- Four per machine, two in each column head; 48 a year.
- Function: carry the weight and the racking of a cross beam from a bolted flange down into the column's side wall.
- Datum: front face of the column, and the top of the level plate on which the part stands.
- The side wall under that plate is 15 mm thick.
- Front plate: from 0 to 10 mm.
- Rear plate: 10 mm thick. Its outer face is at 538 mm at the foot and at 472 mm at the top.
- Flange: its underside is 386 mm above the datum.
- Ribs will be welded square to the outer face.
- Load on each head: up to 26 kN down and 10 kN·m tipping it forward, with reversing thrust from the beam.

This web continues the column's side wall, so it gets the same 15 mm and stands in the same plane; a step there would bend the plate between them. The material is S355.

Its outline follows the space between the front and rear plates: 386 mm high, 518 mm deep at the foot and 452 mm at the top. Both plates lap over its edges, which leaves an open corner for a fillet weld along each.

Stress is no issue. Half of 26 kN on 452 x 15 mm is 2 MPa, and half of the tipping moment adds at most 5×10⁶ / (15 x 452² / 6) = 10 MPa. Depth and thickness are there for stiffness against the beam's thrust, so I cut no window. One flat outline serves all four places. It comes from the laser ready to weld.

The part in CadQuery (millimetres):

```python
"""Flare web."""

import math
import cadquery as cq

SIDE_T = 15
SKIN_T = 10
WAIST_Z = 1695
HEAD_Z = 2091
WAIST_Y = 540
HEAD_Y = 472

FLARE_FOOT = WAIST_Z + SKIN_T
REAR_FOOT = WAIST_Y - 2
HEAD_LEAN = math.atan2(REAR_FOOT - HEAD_Y, HEAD_Z - FLARE_FOOT)


def make_flare_web():
    inside = SKIN_T / math.cos(HEAD_LEAN)
    return (
        cq.Workplane("XY")
        .polyline([
            (SKIN_T, 0),
            (REAR_FOOT - inside, 0),
            (HEAD_Y - inside, HEAD_Z - FLARE_FOOT),
            (SKIN_T, HEAD_Z - FLARE_FOOT),
        ])
        .close()
        .extrude(SIDE_T / 2, both=True)
    )


result = make_flare_web()
```
